The upper part of the gearing at a toy robot's left hip needs a cover toward the front and the side, which a child can press on and pull off; 20,000 a year. It mounts on a plate whose outer face lies 3.9 mm outboard of its middle plane and whose 4.8 mm holes repeat every 8 mm down and back from a datum hole; the plate's edges are 3.9 mm ahead of that hole and 27.9 mm behind it, and a lug on it begins 8.3 mm above. A pinion of 7.3 mm tip radius turns 8 mm down and 16 mm back, a wheel of 18.7 mm radius 32 mm down and 16 mm back, with both sets of teeth between 4.2 and 9.6 mm outboard, a rubber belt and the drum inside it, both fitted after the cover, run from 12.0 mm outboard, and a sloping beam passes in front from 24 mm down.

Between the gears at 9.6 mm and the belt at 12.0 mm there are 2.4 mm. A 1.6 mm wall from 9.9 to 11.5 mm leaves 0.3 mm inside and 0.5 mm outside, so the cover is a flat panel with nothing standing out from it.

It reaches from 8 mm above the datum to 23 mm below, between the lug and the sloping beam, and ends level with the plate's rear edge. In front it turns through a 7 mm bend and runs inward past the plate's edge, which closes that side.

Two slit studs hold it, at 8 and 24 mm back on the datum's level. They stand 11.3 mm from the pinion's axis, so their 6 mm bosses clear its teeth by 1 mm. A stud in the hole between them would foul the pinion. Their 4.9 mm beads spring into the 4.8 mm holes, so no loose pin is needed. They reach 3.8 mm into the plate, and the belt and its drum leave only 0.5 mm outside the cover, so it is pressed on before these two, and can be pulled off only once they are off.

The cover is injection moulded in ABS. Two small nicks mark the front wall's free edge.

The model, in CadQuery:

```python
"""Left hip cover. The origin is the datum hole's centre, in the plate's middle plane; x runs down, y back and z outboard."""

import math
import cadquery as cq

PITCH = 8
BEAM = 7.8
HALF = BEAM / 2
RECESS = 0.5
SLIT = 1.2
STUD_D, STUD_BEAD, STUD_ROOT, STUD_L, STUD_BORE, STUD_BOSS = 4.7, 4.9, 5.2, 3.8, 2.6, 6  # its halves spring into a hole
WALL = 1.6
DRAFT = 0.7
SLOPE = math.tan(math.radians(DRAFT))
BACK_Y = 24
HIP_COVER = [(28, 11.5), (-6.2, 11.5), (-6.8, -3.7)]
HIP_COVER_R, HIP_COVER_SPAN, HIP_COVER_NICKS = 7, (-8, 23), (-4, 19)


def make_stud(rise):
    """A slit stud with a bead near its tip, below z = 0, under a boss that rises so far."""
    r, bead, boss, bore = STUD_D / 2, STUD_BEAD / 2, STUD_BOSS / 2, STUD_BORE / 2
    top = [(boss, 0), (boss + SLOPE * rise, rise), (bore - SLOPE * rise, rise)]
    shank = [(r - 0.2, -STUD_L), (bead, 0.6 - STUD_L), (bead, 1.1 - STUD_L), (r, 1.7 - STUD_L), (r, -RECESS), (STUD_ROOT / 2, 0)]
    slit = (
        cq.Workplane("XY", origin=(0, 0, -STUD_L))
        .rect(2 * STUD_BOSS, SLIT + 0.1)
        .extrude(STUD_L, taper=DRAFT)
    )
    return (
        cq.Workplane("XZ")
        .polyline([(bore + SLOPE * STUD_L, -STUD_L), *shank, *top])
        .close()
        .revolve(360, (0, 0, 0), (0, 1, 0))
        .cut(slit)
    )


def make_panel():
    """A bent panel whose outside follows HIP_COVER in (y, z)."""
    (back_y, top_z), (bend_y, _), (end_y, end_z) = HIP_COVER
    lean = math.atan2(bend_y - end_y, top_z - end_z)
    inner_bend = (bend_y + WALL * math.cos(lean) / (1 + math.sin(lean)), top_z - WALL)
    inner_end = (end_y + WALL * math.cos(lean), end_z - WALL * math.sin(lean))
    x0, x1 = HIP_COVER_SPAN
    middle = (x0 + x1) / 2
    return (
        cq.Workplane("YZ", origin=(x0, 0, 0))
        .polyline([*HIP_COVER, inner_end, inner_bend, (back_y, top_z - WALL)])
        .close()
        .extrude(x1 - x0)
        .edges(cq.selectors.NearestToPointSelector((middle, bend_y, top_z)))
        .fillet(HIP_COVER_R)
        .edges(cq.selectors.NearestToPointSelector((middle, *inner_bend)))
        .fillet(HIP_COVER_R - WALL)
    )


def hip_nicks():
    y, z = HIP_COVER[-1]
    return (
        cq.Workplane("XY", origin=(0, y - 1, z - 1))
        .pushPoints([(x, 0) for x in HIP_COVER_NICKS])
        .box(SLIT, WALL + 2, 4, centered=(True, False, False))
    )


def make_hip_cover():
    """Hides the gears of a track."""
    cover = make_panel().cut(hip_nicks())
    stud = make_stud(HIP_COVER[0][1] - HALF - WALL / 2)
    for y in (PITCH, BACK_Y):
        cover = cover.union(stud.translate((0, y, HALF)))
    return cover


result = make_hip_cover()
```
